The window in the robot's chest needs a pane. A red lamp behind it must show when lit, while wiring and boards stay hidden when it is off.

The pane goes inside a cylindrical aluminium skin of 243.5 mm inside radius. Angles are from the front, heights from the floor. The window spans 14 degrees each side, from 677 to 842 mm. The skin has 3.3 mm holes at 16 degrees each side, at heights of 690, 736, 783 and 829 mm. Upright walls of the neighbouring speaker recesses stand 80 mm each side of the centreline.

People will press on it with up to 60 N. It sees sun and rain, with swings of 40 °C. We make twelve a year.

Smoked acrylic does both optical jobs: a lit lamp shines through and dark wiring disappears. It is laser-cut flat from 3 mm cast sheet, then bent hot over a form to the skin's inside radius, so it lies close all round without being forced. Cast sheet shrinks by up to 2% when it is first heated to bending heat: 2.8 mm over the 139 mm between the end rivets, where the holes allow only 0.8 mm. So the sheet is heated through once, lying free, before it is cut.

A push from outside moves the pane away from the skin, so the rivets hold it, 136 mm apart round the curve. For strength, take a 100 mm wide strip between them: 60 N x 136 mm / 4 over 150 mm³ gives 13.6 MPa, well within what acrylic bears.

The pane covers 19 degrees each side, which laps the skin by about 21 mm and takes in the rivets. Its edges end at 79.3 mm, just inside the recess walls. Above and below it laps by 10 mm.

Acrylic grows more than aluminium: over the 139 mm between the end rivets, 40 °C makes about 0.26 mm. So the eight holes are 4 mm for 3.2 mm rivets, set on washers, and the pane can slide a little instead of cracking.

CAD program (build123d, mm):

```python
"""Pane. Smoked acrylic, bent hot to the inside of the skin; its holes are wide, and the rivets swell on washers."""

import math
from build123d import *

BODY_R = 245
SKIN_T = 1.5
WINDOW_Z = 677
WINDOW_TOP = 842
PANE_T, PANE_AZ, PANE_LAP, PANE_SCREW_AZ, PANE_SCREWS_Z, PANE_HOLE = 3, 19, 10, 16, (690, 736, 783, 829), 4


def sin(angle):
    return math.sin(math.radians(angle))


def cos(angle):
    return math.cos(math.radians(angle))


def round_body(r, azimuth):
    return r * sin(azimuth), -r * cos(azimuth)


def frame(origin, z, x):
    return Location(Plane(origin, x, z))


def radial(azimuth, z, r):
    """On the body: z points outward, y up."""
    return frame((*round_body(r, azimuth), z), (*round_body(1, azimuth), 0), (cos(azimuth), sin(azimuth), 0))


def curved(r0, r1, z0, z1, az0, az1):
    """A piece of cylinder wall between two radii, heights and azimuths."""
    corners = [(*round_body(r, az0), z) for r, z in ((r0, z0), (r1, z0), (r1, z1), (r0, z1))]
    return Solid.revolve(Face(Wire.make_polygon(corners)), az1 - az0, Axis.Z)


PANE_SCREWS = [(s * PANE_SCREW_AZ, z) for s in (1, -1) for z in PANE_SCREWS_Z]

with BuildPart() as pane:
    add(curved(BODY_R - SKIN_T - PANE_T, BODY_R - SKIN_T, WINDOW_Z - PANE_LAP, WINDOW_TOP + PANE_LAP, -PANE_AZ, PANE_AZ))
    with Locations(*[radial(az, z, BODY_R) for az, z in PANE_SCREWS]):
        Cylinder(PANE_HOLE / 2, 20, mode=Mode.SUBTRACT)

result = pane.part
```
